A robot's first axis ends its range against a sliding stop, and this part guides the slider. Measure from the slider's middle at rest.

The slider is 40 mm long with a 38 bore. An 8 mm spring pin crosses it at the middle. Two cast ears, with inner faces at ±128 and 36 thick, have 38 bores in line. A crush tube with a 38 hole in its end sits on each side of the slider.

In normal use the slider moves 7 mm each way. In a crash a tube folds by up to 66 more, at about 100 kN, and the push acts 35 mm above the bores' axis. Guidance must last to the end of that travel. The place is open to dust. 150 robots a year, one each.

The push acts above the axis and tries to tip the slider. On a fixed rod the 40 mm slider would have to slide under edge loads of some 100 kN. A rod that moves with it slides in the two ears instead, where their spacing keeps the loads low.

At 100 kN the moment is 3.5 kN m. Over the ears' 292 mm spacing that is about 12 kN at each. With the slider 73 off centre, the rod bends with 12 kN × 0.2 m, about 450 MPa at 38 diameter. That calls for 42CrMo4 in the quenched and tempered state.

The rod is 434 long. After 73 of travel its trailing end is still 16 inside its ear.

It is bright bar with both ends turned, ground 0.14 under the bores so that it slides with grease, and blackened. The 8 mm cross hole is at the middle and is reamed together with the slider's.

CAD program (build123d, mm):

```python
"""Stop rod."""

import math
from typing import NamedTuple
from build123d import *

WIDE_PLAY = 0.14
SLIDER_PIN_D = 8
STOP_ROD_D = 38
STOP_ROD_L = 434
LIP_CONE = 20
DRILL_POINT = 0.3  # height of a 118 degree point, per mm of diameter
X, Y, Z = Vector(1, 0, 0), Vector(0, 1, 0), Vector(0, 0, 1)
HERE = Location()


def frame(at, up=Z, spin=0):
    """A place whose z points along up."""
    up = Vector(up).normalized()
    side = X if abs(up.X) < 0.9 else Y
    return Location(Plane(at, x_dir=side - up * side.dot(up), z_dir=up)) * Rotation(0, 0, spin)


def outline(corners):
    """A face through (x, y) or (x, y, corner radius)."""
    area = sum(a[0] * b[1] - a[1] * b[0] for a, b in zip(corners, [*corners[1:], corners[0]]))
    corners = corners if area > 0 else corners[::-1]
    points, turns = [Vector(*c[:2]) for c in corners], []
    for k, (p, c) in enumerate(zip(points, corners)):
        back, on = (points[k - 1] - p).normalized(), (points[(k + 1) % len(points)] - p).normalized()
        r, half = (*c, 0)[2], math.radians(back.get_angle(on)) / 2
        turns.append((p + back * r / math.tan(half), p + (back + on).normalized() * (r / math.sin(half) - r), p + on * r / math.tan(half)) if r else (p, p))
    edges = []
    for turn, following in zip(turns, [*turns[1:], turns[0]]):
        edges += [Edge.make_three_point_arc(*turn)] if len(turn) == 3 else []
        edges.append(Edge.make_line(turn[-1], following[0]))
    return Face(Wire(edges))


def spun(corners, place=HERE):
    """A section of (radius, z) or (radius, z, corner radius) about the place's z."""
    return Solid.revolve(outline(corners).rotate(Axis.X, 90), 360, Axis.Z).moved(place)


class Turned(NamedTuple):
    """A turned shape: from start, each (diameter, z) runs up to that z. A bore of 0 is solid."""
    start: float
    outside: list
    inside: list = ()
    chamfer: float = 0.5
    bore_chamfer: float = 0  # if it differs
    cones: dict = {}  # by z: the diameter from which a lead-in for a seal's lip rises

    def contour(self, inner=False):
        """(radius, z) from end to end, with a chamfer on each outer corner."""
        steps, way, size = (self.inside, -1, self.bore_chamfer or self.chamfer) if inner else (self.outside, 1, self.chamfer)
        points, z0 = [], self.start
        for k, (d, z1) in enumerate(steps):
            c0, c1 = (size * (d > 0 and (not 0 <= j < len(steps) or way * (d - steps[j][0]) > 2.2 * size)) for j in (k - 1, k + 1))
            (c0, l0), (c1, l1) = (((d - self.cones[z]) / 2, round((d - self.cones[z]) / 2 / math.tan(math.radians(LIP_CONE)), 1)) if c and not inner and z in self.cones else (c, c) for c, z in ((c0, z0), (c1, z1)))
            points += [(round(r, 4), z) for r, z in ((d / 2 - way * c0, z0), (d / 2, z0 + l0), (d / 2, z1 - l1), (d / 2 - way * c1, z1))]
            z0 = z1
        return list(dict.fromkeys(points)) or [(0, self.start), (0, self.outside[-1][1])]


def revolved(shape):
    """Adds a turned shape to the part."""
    for inner, mode in ((False, Mode.ADD), (True, Mode.SUBTRACT)):
        runs, run = [], []
        for r, z in [*shape.contour(inner), (0, None)]:
            runs, run = (runs, run + [(r, z)]) if r else (runs + [run] * bool(run), [])
        for run in runs:
            revolve(Plane.XZ * outline([(0, run[0][1]), *run, (0, run[-1][1])]), Axis.Z, mode=mode)


class Drilled(NamedTuple):
    """A hole. pitch: tapped to its depth; sink: a counterbore (diameter, depth); on: drilled so much further, as a passage."""
    at: Location
    d: float
    depth: float
    pitch: float = 0
    sink: tuple = ()
    reamed: bool = False
    on: float = 0

    @property
    def drill(self):
        """The drill's diameter, and the depth of its full diameter."""
        if self.pitch:
            return round(self.d - self.pitch + 0.01, 1), self.depth + 2 * self.pitch + self.on
        return (self.d - 0.2, self.depth + 0.5) if self.reamed else (self.d, self.depth)

    def tool(self):
        d, depth = self.drill
        mouth = [(self.sink[0] / 2, 0), (self.sink[0] / 2, -self.sink[1]), (self.d / 2, -self.sink[1])] if self.sink else [(self.d / 2, 0)]
        return spun(list(dict.fromkeys([(0, 0), *mouth, (self.d / 2, -self.depth), (d / 2, -self.depth), (d / 2, -depth), (0, -depth - DRILL_POINT * d)])), self.at)


def machine(features):
    """Cuts faces and seats, then the holes, from the part."""
    for drilled in (False, True):
        if tools := [f.tool() for f in features if isinstance(f, Drilled) == drilled]:
            add(tools, mode=Mode.SUBTRACT)


STOP_SHAFT = Turned(-STOP_ROD_L / 2, [(STOP_ROD_D - WIDE_PLAY, STOP_ROD_L / 2)], chamfer=1)  # greased
STOP_ROD_CUTS = [Drilled(frame((STOP_ROD_D / 2, 0, 0), X), SLIDER_PIN_D, STOP_ROD_D + 1, reamed=True)]
shape = STOP_SHAFT
cuts = STOP_ROD_CUTS

with BuildPart() as piece:
    revolved(shape)
    machine(cuts)

result = piece.part
```
